All cables of a robot's drive leave its round case low at the front, through this part. Datum: case axis, z = 0 at the case's underside, angles from the front.

- Visible through a window in the skin, from -22.5° to 27° and 77 mm high. The skin's inner radius is 140.5; no gap may show.
- Screwed at the foot to three flats 135.5 from the axis, at -18°, 0° and 18°, with M3 threads at z = 7.5.
- Behind the middle, from z = 62 up, stands a post with its face also at 135.5; at z = 85 it steps out to 140.3, and the panel must end below that. It has an M5 earth thread at z = 69.5.
- Holds two round sockets: 22 mm body, 27 mm square flange behind the sheet, two M3 screws at (10.5, 10.5) and (-10.5, -10.5) from the centre.
- Holds one 25-pin D-sub with screws 47 apart.
- Takes the push of plugging by hand. 150 a year.

Sockets need flat seats, but a single flat 137 mm from the axis could be only 62 mm wide inside the skin, too little for three sockets side by side. The panel therefore follows the three flats: one 1.5 mm sheet of 304, laser-cut and folded twice by 18°, with a socket on each face.

It is 84 mm high and reaches to 29° on both sides, so the skin overlaps it all round the window's top and sides. The round sockets sit at z = 38, where their flanges end below the post. The D-sub stands upright on the left face, because its 53 mm length would not fit across the 48 mm face.

The round sockets get 22.5 mm holes, and the D-sub a cut-out of 11.4 x 41.6 with two M3 threads for its jack screws. A 5.5 mm hole over the post takes the earth screw.

CAD program (build123d, mm):

```python
"""Connector panel."""

import math
from build123d import *

UP = (0, 0, 1)
BELOW = (Align.CENTER, Align.CENTER, Align.MAX)


def polar(radius, angle):
    return radius * math.cos(math.radians(angle)), radius * math.sin(math.radians(angle))


CLEAR = {3: 3.4, 4: 4.5, 5: 5.5, 6: 6.6, 8: 9}
DRUM_L = 540
PANEL_R, PANEL_T, PANEL_H, FACET, PANEL_END = 137, 1.5, 84, 18, 29
Z_PANEL_SCREW = -532.5
Z_ROUND_SOCKET = -502
Z_DSUB = -494.5
Z_EARTH = -470.5
ROUND_CUT = 22.5
ROUND_HOLES = [(10.5, 10.5), (-10.5, -10.5)]
DSUB_CUT, DSUB_HOLES = (11.4, 41.6, 2), [(0, -23.5), (0, 23.5)]  # D-sub, shell size B


def facing(point, way):
    """A place on a face that looks that way."""
    return Plane(point, z_dir=way).location


def spots(points, z, way=UP, frame=Location()):
    return [frame * facing((x, y, z), way) for x, y in points]


def outline(points, plane=Plane.XY):
    """A closed outline; a third number rounds that corner."""
    with BuildSketch(plane) as sketch:
        area = sum(a[0] * b[1] - b[0] * a[1] for a, b in zip(points, points[1:] + points[:1]))
        Polygon(*[p[:2] for p in (points if area > 0 else points[::-1])], align=None)
        for u, v, radius in (p for p in points if len(p) == 3):
            fillet(sketch.vertices().sort_by_distance((u, v, 0))[0], radius)
    return sketch.sketch


def drill(places, d, depth):
    with Locations(*places):
        Cylinder(d / 2, depth, align=BELOW, mode=Mode.SUBTRACT)


def facet(index, z, depth=0):
    """A place on one of the connector panel's three faces, with y up."""
    return Rot(0, 0, index * FACET) * Pos(0, depth - PANEL_R, z) * Rot(90, 0, 0)


def panel_line(apothem):
    """The corners of the three facets, from left to right."""
    return [polar(apothem / math.cos(math.radians(abs(angle) - FACET)), angle - 90) for angle in (-PANEL_END, -FACET / 2, FACET / 2, PANEL_END)]


t = PANEL_T
with BuildPart() as panel:
    a, b, c, d = panel_line(PANEL_R)
    _, e, f, _ = panel_line(PANEL_R - t)
    u, v = polar(t, 90 + FACET)
    extrude(outline([a, (*b, 2 * t), (*c, 2 * t), d, (d[0] + u, d[1] + v), (*f, t), (*e, t), (a[0] - u, a[1] + v)]), PANEL_H)
    drill([facet(index, Z_PANEL_SCREW + DRUM_L) for index in (-1, 0, 1)], CLEAR[3], t)
    drill([facet(0, Z_EARTH + DRUM_L)], CLEAR[5], t)
    for index in (0, 1):
        drill([facet(index, Z_ROUND_SOCKET + DRUM_L)], ROUND_CUT, t)
        drill(spots(ROUND_HOLES, 0, frame=facet(index, Z_ROUND_SOCKET + DRUM_L)), CLEAR[3], t)
    with BuildSketch(Plane(facet(-1, Z_DSUB + DRUM_L))):
        RectangleRounded(*DSUB_CUT)
    extrude(amount=-t, mode=Mode.SUBTRACT)
    drill(spots(DSUB_HOLES, 0, frame=facet(-1, Z_DSUB + DRUM_L)), 3, t)

result = panel.part
```
